At the centre of a small flyer's landing tail, five carbon rods come together just above the floor. This joint holds them, and it rests on the floor itself.

Measured from the floor and the tail's vertical axis:

- the keel, 1.0 mm diameter, comes down the axis and ends 1.8 mm up
- four base rods, 0.6 mm diameter, run out level at 90° to one another, with axes 1.1 mm up and inner ends 1.2 mm from the axis

The rods are glued in. The craft weighs 0.22 N and sometimes lands hard. Thin film is glued between the rods, so they have to be straight and square to each other. A film stands upright along the side of each base rod; its inner corner is cut off straight, from 5 mm up and 0.6 mm from the axis to 0.8 mm up and 4 mm from the axis. Ten joints a year, for indoor use.

Two crossed bars and a short post are all it takes. The bars are 2.2 mm square in section, which leaves nearly 0.8 mm round each base rod, and they reach 3.4 mm from the axis, so each rod is held over 2.2 mm. With the rods 1.1 mm up, the bars' undersides lie flat on the floor. With the film's cut as given, their top outer corners stand 0.4 mm into the film, which would buckle there. Bars short enough to clear it by 0.3 mm would hold each rod over only 1.3 mm. So the bars keep their length, and the film's designer is asked to end the cut 5.5 mm from the axis and not 4 mm, still from the same point beside the keel; the film then clears the bars by 0.3 mm.

The post is 2.6 mm across and 4.2 mm high, and holds the keel over 2.4 mm. The keel ends on a floor of solid nylon above the level of the base rods' sockets, so a landing pushes it against material and not only on its glue.

It is printed in PA12 powder, which is tough and needs no tool for ten a year. Sockets this fine don't print true, so all five are drilled afterwards, 0.05 mm over the rods to leave room for glue.

CAD program (FreeCAD, mm):

```python
"""Keel node."""

import FreeCAD as App
import Part
from FreeCAD import Vector

PLAY = 0.05  # glue gap, on the diameter
WALL = 0.8
ROD_D = 1.0
FIN_ROD_D = 0.6
SOCKET_D = ROD_D + 2 * WALL
BASE_Z = 1.1
NODE_D = FIN_ROD_D + 2 * WALL
BASE_START = 1.2
KEEL_FOOT = 1.8
KEEL_NODE_R, KEEL_NODE_H = 3.4, 4.2

arm_x = Part.makeBox(2 * KEEL_NODE_R, NODE_D, 2 * BASE_Z, Vector(-KEEL_NODE_R, -NODE_D / 2, 0))
arm_y = Part.makeBox(NODE_D, 2 * KEEL_NODE_R, 2 * BASE_Z, Vector(-NODE_D / 2, -KEEL_NODE_R, 0))
socket = Part.makeCylinder(SOCKET_D / 2, KEEL_NODE_H)
node = arm_x.multiFuse([arm_y, socket]).removeSplitter()

node = node.cut(Part.makeCylinder((ROD_D + PLAY) / 2, KEEL_NODE_H, Vector(0, 0, KEEL_FOOT)))
for out in (Vector(1, 0, 0), Vector(0, 1, 0), Vector(-1, 0, 0), Vector(0, -1, 0)):
    start = Vector(out.x * BASE_START, out.y * BASE_START, BASE_Z)
    node = node.cut(Part.makeCylinder((FIN_ROD_D + PLAY) / 2, KEEL_NODE_R, start, out))

result = node
Part.show(result)
```
